One shaft under the conveyor turns all thirteen lower rollers through crossed gears. It runs at 18.5 rpm in a gallery wet with ferric chloride, 40 °C and at worst 50 °C.

Positions along the shaft count from the first gear's mid-plane.

- Gears: 13, pitch 45 mm, bore 10.05 mm, pitch radius 15.9 mm. Each is held by a 3 mm cross pin 11 mm beyond its mid-plane; the last is turned round, its pin 11 mm before.
- Hangers: three plastic bearings, bore 10.1 mm, 12 mm wide, centred at 27.5, 297.5 and 517.5. The last stands between two gear hubs and takes the thrust.
- Drive: a coupling block with a 4 mm slot, open at 547.4, floor at 557.4.
- End wall: at −20.

Gears and hangers are threaded on at the bench. The drive is limited to 1.3 N m; if one roller jams, its gear takes all of it and pushes the shaft sideways with 92 N. Thirty shafts a year.

A jam sets the material. With 92 N on the gear nearest the middle of the 270 mm span, the shaft bends with 5.5 N m at that gear's pin hole. The hole leaves a section modulus of about 48 mm³, so the stress is 5,500 / 48 = 115 MPa. PVC would break. Titanium grade 2 yields at about 275 MPa and resists the etchant; stainless steel would be attacked.

The shaft is sawn from bar and ground to 10 mm over its whole 568 mm, so every gear and hanger slides on from an end. Both ends are chamfered by 0.8 mm to lead them on.

Thirteen 3 mm holes take the gears' pins. Their mouths are countersunk to 3.8 mm, so that no burr scores a plastic bore on its way past. The last hole sits on the near side of its gear, which puts the two hubs against the thrust hanger.

The driven end is milled to a tang 3.95 mm thick and 10 mm long, for the 4 mm slot.

The part in FreeCAD (millimetres):

```python
"""Line shaft, along z. The first gear's mid-plane, from which the brief counts, is at z = 35."""

import FreeCAD as App
import Part
from FreeCAD import Vector

X, Y, Z = Vector(1, 0, 0), Vector(0, 1, 0), Vector(0, 0, 1)
ROLLER_PITCH = 45
SHAFT_D = 10
LOWER_X = [35 + ROLLER_PITCH * i for i in range(13)]
SLIP = 0.05
GEAR_W = 12
HUB_L = 10
PIN_D = 3
PIN_OFF = (GEAR_W + HUB_L) / 2
LINE_X = (24, 592)
TANG_SLOT = 4
TANG_L = 10
TANG_T = TANG_SLOT - SLIP
SHAFT_CHAMFER = 0.8
PIN_MOUTH_D = 3.8
HUB_SIDES = [1] * (len(LOWER_X) - 1) + [-1]
LINE_PIN_X = [x + side * PIN_OFF for x, side in zip(LOWER_X, HUB_SIDES)]


def pin_holes(places):
    """Across a shaft, both mouths countersunk."""
    r, mouth, top = PIN_D / 2, PIN_MOUTH_D / 2 + 1, SHAFT_D / 2 + 1
    throat = top - mouth + r
    profile = [(0, -top), (mouth, -top), (r, -throat), (r, throat), (mouth, top), (0, top), (0, -top)]
    section = Part.Face(Part.makePolygon([Vector(u, v, 0) for u, v in profile]))
    cutter = section.revolve(Vector(0, 0, 0), Y, 360)
    return [cutter.translated(Z * z) for z in places]


def tang(z, way):
    """Two flats from z upward, square to that way."""
    place = App.Placement(Vector(0, 0, z), App.Rotation(X, way))
    return [
        Part.makeBox(SHAFT_D, 2 * SHAFT_D, TANG_L, Vector(x, -SHAFT_D, 0)).transformed(place.toMatrix())
        for x in (-TANG_T / 2 - SHAFT_D, TANG_T / 2)
    ]


def line_shaft_blank():
    start, end = LINE_X
    shaft = Part.makeCylinder(SHAFT_D / 2, end - start, Vector(0, 0, start))
    rims = [e for e in shaft.Edges if isinstance(e.Curve, Part.Circle)]
    return shaft.makeChamfer(SHAFT_CHAMFER, rims)


p = line_shaft_blank()
p = p.cut(pin_holes(LINE_PIN_X))
p = p.cut(tang(LINE_X[1] - TANG_L, X))

result = p
Part.show(result)
```
